This plate holds the front ends of the gear axes in a small robot gearmotor, just under its cover. We need 50,000 a year.

Datum: motor axis, x towards the output shaft, sizes in mm.
- Bearing boss: 11 spigot at (7, 0), staked over behind the plate. About 80 N sideways.
- Two hard gear pins, 2.02 across, at (-7.546, -5.263) and (-4.822, 4.359). They reach 1.3 past the plate's rear face, with 0.2 end chamfers. Up to 110 N sideways at stall.
- Three pillars at radius 15.5, at 60, 180 and 300 degrees. Each has a shoulder and a 2.67 spigot 1.3 long, which must stay below the front face, because the cover clamps the plate there.
- M3 mounting screws come from the front at radius 15.5, at 30 degrees and every 60 after. Owners may fit them slightly long.
- Cover bore: 34.4, with flutes of 5.55 radius centred 12 out at the pillar angles.

The plate must place six holes accurately and take 110 N on a small pin. I blank it from 1.5 mm DC01 steel. The pin bears on about 1.1 mm of it, so the pressure is 110 / (2.02 x 1.1) = 50 MPa, which mild steel carries easily. The thickness also leaves the pillar spigots 0.2 mm below the front face.

The main disc is 33.4 mm across. The pillar holes reach 16.85 mm from the axis, past its 16.7 mm rim, so three lobes carry the edge out to 17.3 mm, inside the cover's flutes. Only 0.45 mm of metal remains there, too little for a punch, so these holes are drilled. All holes are then reamed in one jig.

The pin holes are 2.07 mm, so that the plate drops over both pins, and the pillar holes 2.70 mm. Six notches 3.2 mm wide, open at the rim, let long mounting screws pass without lifting the plate.

The model, in CadQuery:

```python
"""Front plate."""

from math import acos, cos, degrees, hypot, radians, sin
import cadquery as cq

GROUND_PRESS = 0.02
GAP = 0.05
MOUNT_PCD, MOUNT_THREAD, MOUNT_HOLES = 31, 3, 6
OFFSET = 7
FRONT_D = 33.4
FRONT_T = 1.5
EAR_AT = 12
EAR_R = 5.3
PILLAR_SEAT_D = 2.7
PIN_SEAT_D = 2
PIN_D = PIN_SEAT_D + GROUND_PRESS
PIN_GUIDE_D = PIN_D + GAP  # this plate's pin holes; the gears that turn on the pins have the same bore
BOSS_SPIGOT_D = 11
STAGE_1, STAGE_2, STAGE_3 = (0.5, 10, 25, 18), (0.5, 10, 30, 0), (0.6, 12, 30, 0)
CLUSTER_B_RADIUS = 6.5  # from the rotor's axis


def polar(radius, angle):
    return radius * cos(radians(angle)), radius * sin(radians(angle))


def pitch_radius(module, teeth, helix=0):
    return module * teeth / cos(radians(helix)) / 2


def centres(stage):
    module, pinion, wheel, helix = stage
    return pitch_radius(module, pinion + wheel, helix)


def corner(a, b, opposite):
    """A triangle's angle between its sides a and b."""
    return degrees(acos((a * a + b * b - opposite * opposite) / (2 * a * b)))


ANGLE_B = corner(CLUSTER_B_RADIUS, OFFSET, centres(STAGE_3))
ANGLE_A = ANGLE_B + corner(CLUSTER_B_RADIUS, centres(STAGE_1), centres(STAGE_2))
AT_A = polar(centres(STAGE_1), ANGLE_A)
AT_B = polar(CLUSTER_B_RADIUS, ANGLE_B)
AT_OUTPUT = (OFFSET, 0)
PILLAR_ANGLES = [60, 180, 300]
PILLAR_AT = [polar(MOUNT_PCD / 2, angle) for angle in PILLAR_ANGLES]


def on_rim(edge):
    at = edge.Center()
    return abs(hypot(at.x, at.y) - FRONT_D / 2) < 0.01 and abs(at.y) > 0.1


blank = (
    cq.Workplane("XY")
    .circle(FRONT_D / 2)
    .extrude(FRONT_T)
    .pushPoints([polar(EAR_AT, angle) for angle in PILLAR_ANGLES])
    .circle(EAR_R)
    .extrude(FRONT_T)
    .polarArray(MOUNT_PCD / 2 + 2, 180 / MOUNT_HOLES, 360, MOUNT_HOLES)
    .slot2D(4 + MOUNT_THREAD + 0.2, MOUNT_THREAD + 0.2)  # clear of the mounting screws' tips
    .cutThruAll()
    .edges("|Z")
    .filter(on_rim)
    .fillet(0.6)
)

plate = (
    blank
    .cut(cq.Workplane("XY").pushPoints([AT_OUTPUT]).circle(BOSS_SPIGOT_D / 2).extrude(FRONT_T))
    .cut(cq.Workplane("XY").pushPoints([AT_A, AT_B]).circle(PIN_GUIDE_D / 2).extrude(FRONT_T))
    .cut(cq.Workplane("XY").pushPoints(PILLAR_AT).circle(PILLAR_SEAT_D / 2).extrude(FRONT_T))
)

result = plate
```
